Standard finger for a two-jaw gripper, which customers may swap for their own. The datum is the middle of the grip face's lower edge; X points away from the workpiece.

- It sits on a steel slider's neck, 5.94 mm wide, whose centre line is at Y −15. M3 threads in the neck are at X −8, 1 and 10.
- The gripper's top face lies 2 mm below the seat.
- The opposite finger is the same part turned by 180°. The grip faces must meet on the gripper's axis, and neither finger may touch the other before that.
- Grip force 300 N, 27 mm above the seat; the same force may come sideways.
- Room: up to 60 mm above the seat.
- Light weight counts, as it comes off the payload. Coolant and chips.
- Changed with a hex key. 1,600 a year.

The load acts on the axis but the screws are 15 mm to one side, so the part is a blade with an offset foot. I mill it from 6061-T6 in three holdings and hard anodise it against wear.

The blade is 15 × 7.5 mm and 43 mm high, with a heel that thickens to 14 mm. Above the heel, bending is 300 × 11 / (15 × 7.5² / 6) = 23 MPa. The critical place is the 14 × 7 mm strip between blade and foot, which is twisted by 300 × 0.0235 = 7 N m: about 42 MPa in shear, still comfortable for this alloy. A 1 mm radius eases the corner where the blade's side meets the foot.

The foot reaches 12 mm past the grip face to take the innermost screw. It begins at Y −10.5, so it passes the other blade with 3 mm to spare, which shrinks to 1 mm at the grip face, where the foot's 2 mm corner radius runs out at Y −8.5. A 1 mm lip hooks over the neck's outer side and lines the finger up before the screws are tightened.

CAD program (CadQuery, mm):

```python
"""Finger. Its origin is the middle of the grip face's lower edge."""

import math

import cadquery as cq

CLEAR = {2: 2.2, 2.5: 2.9, 3: 3.4, 4: 4.5, 5: 5.5, 6: 6.6}  # clearance holes
SLOT_Y = 15
NECK_W = 6
GRIP_X = 34
FINGER_HOLES_X = [26 + 9 * k for k in range(3)]
BLADE_T, BLADE_W, BLADE_H, TIP_CHAMFER = 7.5, 15, 43, 1
HEEL_T, HEEL_H, GUSSET_H, GUSSET_R, HEEL_R = 14, 9, 16, 3.2, 2
FOOT_L, FOOT_H, FOOT_Y0, FOOT_Y1, FOOT_LIP, FOOT_CORNER_R = 26, 7, 10.5, 19, 1, 2
FOOT_SPOT_D, FOOT_SPOT_DEPTH = 6, 4.3
BLADE_ROOT_R = 1  # where the blade's side meets the foot

foot_x = HEEL_T - FOOT_L

blade = (  # with its heel
    cq.Workplane("XZ")
    .polyline([(0, 0), (HEEL_T, 0), (HEEL_T, HEEL_H), (BLADE_T, GUSSET_H), (BLADE_T, BLADE_H), (0, BLADE_H)])
    .close()
    .extrude(BLADE_W / 2, both=True)
    .edges(cq.selectors.NearestToPointSelector((BLADE_T, 0, GUSSET_H)))
    .fillet(GUSSET_R)
    .edges(cq.selectors.NearestToPointSelector((HEEL_T, 0, HEEL_H)))
    .fillet(HEEL_R)
    .faces(">Z")
    .edges("|X")
    .chamfer(TIP_CHAMFER)
)

foot = (  # set off to the slider's side
    cq.Workplane("XY")
    .polyline([(foot_x, -FOOT_Y1), (HEEL_T, -FOOT_Y1), (HEEL_T, 0), (0, 0), (0, -FOOT_Y0), (foot_x, -FOOT_Y0)])
    .close()
    .extrude(FOOT_H)
    .edges(cq.selectors.NearestToPointSelector((0, -FOOT_Y0, FOOT_H / 2)))
    .fillet(FOOT_CORNER_R)
)

root_y, root_z = -BLADE_W / 2 - BLADE_ROOT_R, FOOT_H + BLADE_ROOT_R
root_mid = BLADE_ROOT_R * math.sqrt(0.5)
root = (  # the blade's root
    cq.Workplane("YZ")
    .moveTo(root_y, FOOT_H)
    .lineTo(-BLADE_W / 2, FOOT_H)
    .lineTo(-BLADE_W / 2, root_z)
    .threePointArc((root_y + root_mid, root_z - root_mid), (root_y, FOOT_H))
    .close()
    .extrude(HEEL_T)
)

# a lip that lines it up on the slider's neck
lip = cq.Workplane("XY", origin=(foot_x, -FOOT_Y1, -FOOT_LIP)).box(
    FOOT_L, FOOT_Y1 - SLOT_Y - NECK_W / 2, FOOT_LIP, centered=False
)

finger = (
    blade.union(foot)
    .union(root)
    .union(lip)
    .copyWorkplane(cq.Workplane("XY", origin=(0, 0, FOOT_H)))
    .pushPoints([(x - GRIP_X, -SLOT_Y) for x in FINGER_HOLES_X])
    .cboreHole(CLEAR[3], FOOT_SPOT_D, FOOT_SPOT_DEPTH, FOOT_H)
)

result = finger
```
